- Plug that hides a steel screw head under the foot of a pool cleaner, so that it can't mark a vinyl liner.
- It goes into a round well in a soft PVC sole. The well's bore is 11.8 mm at the mouth and narrows by 0.6° per side going in.
- The screw head begins 7.1 mm inside the mouth.
- It must sit below the mouth, clear of the floor, and stay in while the cleaner jerks along several times a second.
- The owner levers it out with a screwdriver, through a notch 4 mm wide and 5.5 mm deep beside the well, and pushes it back by thumb.
- Chlorinated water and grit.
- 200,000 a year.

Nothing pulls on this plug but shaking, so a light press fit is enough, and it has to survive being pried out. I injection mould it in TPU, or in the sole's own flexible PVC.

It is 2.6 mm high and sits 1.5 mm inside the mouth, which leaves 3 mm to the screw head. Two rings on its edge are 0.15 mm larger in radius than the well. The inner one has a square step toward the mouth and a taper ahead of it, so it enters easily and resists coming out.

The outer half is a solid disc, 1.3 mm thick, for the screwdriver to push on. The inner half is only a ring. Its step is level with the disc, where it hardly flexes, so it is mainly the soft well that stretches to let it in. The mould must part at the inner ring's step. Then only the outer ring is undercut, by 0.15 mm in radius; in soft TPU it strips out of its cavity over its own taper, and the mould needs no slides. At this number that matters.

The model, in CadQuery:

```python
"""Screw cap. Z = 0 is its outer face, 1.5 mm inside the well's mouth, and Z points into the well; well_radius alone counts from the mouth."""

import math
import cadquery as cq

FIT_DRAFT = 0.6
WELL_BORE = 11.8
CAP_HEIGHT = 2.6
CAP_SUNK = 1.5
CAP_SQUEEZE = 0.15


def tan(angle):
    return math.tan(math.radians(angle))


def turned(points, plane="XZ"):
    """A solid of revolution through (radius, height)."""
    return cq.Workplane(plane).polyline(points).close().revolve(360, (0, 0), (0, 1))


def well_radius(z):
    return WELL_BORE / 2 - z * tan(FIT_DRAFT)


# a soft plug with two barbed rings, which keeps a screw head off the pool's liner
r, middle = well_radius(CAP_SUNK), CAP_HEIGHT / 2
cap = turned([(0, 0), (r + CAP_SQUEEZE, 0), (r + CAP_SQUEEZE, 0.5), (r, middle), (r + CAP_SQUEEZE, middle), (r - 0.3, CAP_HEIGHT),
              (r - 1.4, CAP_HEIGHT), (r - 1.5, middle), (0, middle)])

result = cap
```
